- Blade in a four-pole motor socket of a toy. Children plug and unplug it often.
- Datum: top of the circuit board, z up.
- Board: 1 mm thick, soldered from below, round holes 0.9 mm.
- A plastic carrier 2.6 mm high stands on the board and holds four blades at 1.7 mm pitch, in holes 0.57 × 0.5 mm.
- The housing's floor, from z = 4.2 to 5.2 mm, has one slot of 7.1 × 1 mm for all four.
- The plug's fork is 0.4 mm wide along the row and can sit 0.2 mm off centre. Its two noses, 0.4 mm apart when free, grip the blade's flat faces at z = 6.2 mm.
- The housing's rim ends at z = 8.8 mm; the blade must stay below it.
- Current: up to 0.75 A.
- 800,000 a year.

At 800,000 a year a flat blank is the cheapest contact, so nothing is bent. It is punched from 0.5 mm phosphor bronze strip, tumbled to take off the burr that would scrape the fork, and tinned for soldering.

The tail is 0.6 mm wide, 0.03 mm more than the carrier's hole, and holds by that press. Its diagonal is 0.78 mm, so it enters the 0.9 mm hole and stands 1 mm out below the board. At z = 2.6 mm the blade widens to 1.2 mm. This shoulder rests on the carrier, which takes the push of the plug instead of the solder.

The wide part keeps the 0.4 mm fork fully on the blade when it sits 0.2 mm off centre, and still leaves 0.5 mm to the next blade. The tip ends at 8.2 mm, 0.6 mm below the rim, with its corners cut by 0.3 mm.

The part in OpenSCAD (millimetres):

```openscad
// Port contact, drawn flat: y is the brief's z, with the board's top at y = 0, and the thickness runs along z.

$fn = 96;

PLAY = 0.1;  // the tail's end is narrower by this on each side
LEAD = 0.3;  // lead-in chamfer

CONTACT_T = 0.5;
BLADE_W = 1.2;
BLADE_TAIL = 0.6;
BLADE_L = 8.2;
TAIL_L = 2;
HEADER = [7.6, 2.6, 2.6];
BLADE_HALF = [
    [BLADE_TAIL / 2 - PLAY, -TAIL_L],
    [BLADE_TAIL / 2, LEAD - TAIL_L],
    [BLADE_TAIL / 2, HEADER[2]],
    [BLADE_W / 2, HEADER[2]],
    [BLADE_W / 2, BLADE_L - LEAD],
    [BLADE_W / 2 - LEAD, BLADE_L]
];
BLADE = concat(
    BLADE_HALF,
    [for (i = [len(BLADE_HALF) - 1 : -1 : 0]) [-BLADE_HALF[i][0], BLADE_HALF[i][1]]]
);

module blade() {
    linear_extrude(height = CONTACT_T)
        polygon(BLADE);
}

blade();
```
